Between the earthed drive and the live contact of each pole we need a rod that moves the contact and insulates it. It works in dry air at 0.9 MPa and must withstand a 650 kV impulse.

It joins two aluminium fittings whose pins are 376 mm apart. From the earthed pin:

- **Earthed fitting:** M36 x 2 internal thread from 30 to 84 mm, a step there, then a 44 mm mouth to 90 mm. The hollow ends at 26 mm. A field ring round it, 46 mm in bore, reaches to 102 mm.
- **Live fitting:** mirrored, without the ring, its mouth at 286 mm, its step at 292 mm and its hollow's end at 350 mm.

The rod pushes with 4.4 kN while closed. On opening it pulls with up to 40 kN, which is an estimate still to be tested. The forks on the two fittings must end up in line. It makes 10,000 operations. We build 900 a year.

A rod that is pulled hard along its length and must insulate calls for pultruded glass-epoxy, whose fibres run that way. A 40 mm bar keeps its outside as supplied; only the ends are turned down and threaded.

Between field ring and live fitting 184 mm stay free of metal, so the impulse averages 650 / 184 = 3.5 kV/mm.

Pultruded threads are weak, because they shear between the fibres. Each M36 x 2 end is therefore 56 mm long, of which 50 mm engage, and is screwed in wet with epoxy so that the whole surface shares the load: 40,000 / (π × 33.2 × 50) = 7.7 MPa. The same epoxy lets the forks be lined up in a jig before it cures. The rod's tips stop 2 mm short of the hollows' ends.

The shoulders are 208 mm apart. One sits on its fitting's step and takes the push there. The other can't be counted on to do so: to bring the forks in line, its fitting is turned back from the shoulder by up to half a turn, 1 mm, and epoxy fills the gap. At that end the bonded thread takes the push: 4,400 / (π × 33.2 × 50) = 0.8 MPa. The pins then end up to 377 mm apart, which takes up to 1 mm off the open contact's 60 mm gap.

The thinnest place is the 33.2 mm relief beside the shoulders: 40,000 / 866 = 46 MPa.

CAD program (CadQuery, mm):

```python
"""Insulating rod. Drawn from a shoulder. Its ends are screwed into the fittings, wet with epoxy, and cure in a jig that holds the forks in line."""

import cadquery as cq

LIVE_PIN_AT = -546
EARTH_PIN_AT = -922
INSULATING_ROD_D = 40
FITTING_SHOULDER = 84
FITTING_THREAD, FITTING_PITCH, FITTING_THREAD_L = 36, 2, 56


def threaded_end(size, pitch, shoulder, length):
    """The profile from a shoulder, through the relief, to the axis at the tip."""
    way, core_r = 1 if length > 0 else -1, size / 2 - 0.7 * pitch
    relief = shoulder + way * 2 * pitch
    tip = shoulder + length
    return [(core_r, shoulder), (core_r, relief), (size / 2, relief), (size / 2, tip - way * 0.7 * pitch), (core_r, tip), (0, tip)]


radius, length = INSULATING_ROD_D / 2, LIVE_PIN_AT - EARTH_PIN_AT - 2 * FITTING_SHOULDER
rod = (
    cq.Workplane("XZ")
    .polyline([
        *threaded_end(FITTING_THREAD, FITTING_PITCH, 0, -FITTING_THREAD_L)[::-1],
        (radius, 0),
        (radius, length),
        *threaded_end(FITTING_THREAD, FITTING_PITCH, length, FITTING_THREAD_L),
    ])
    .close()
    .revolve(360, (0, 0, 0), (0, 1, 0))
)

result = rod
```
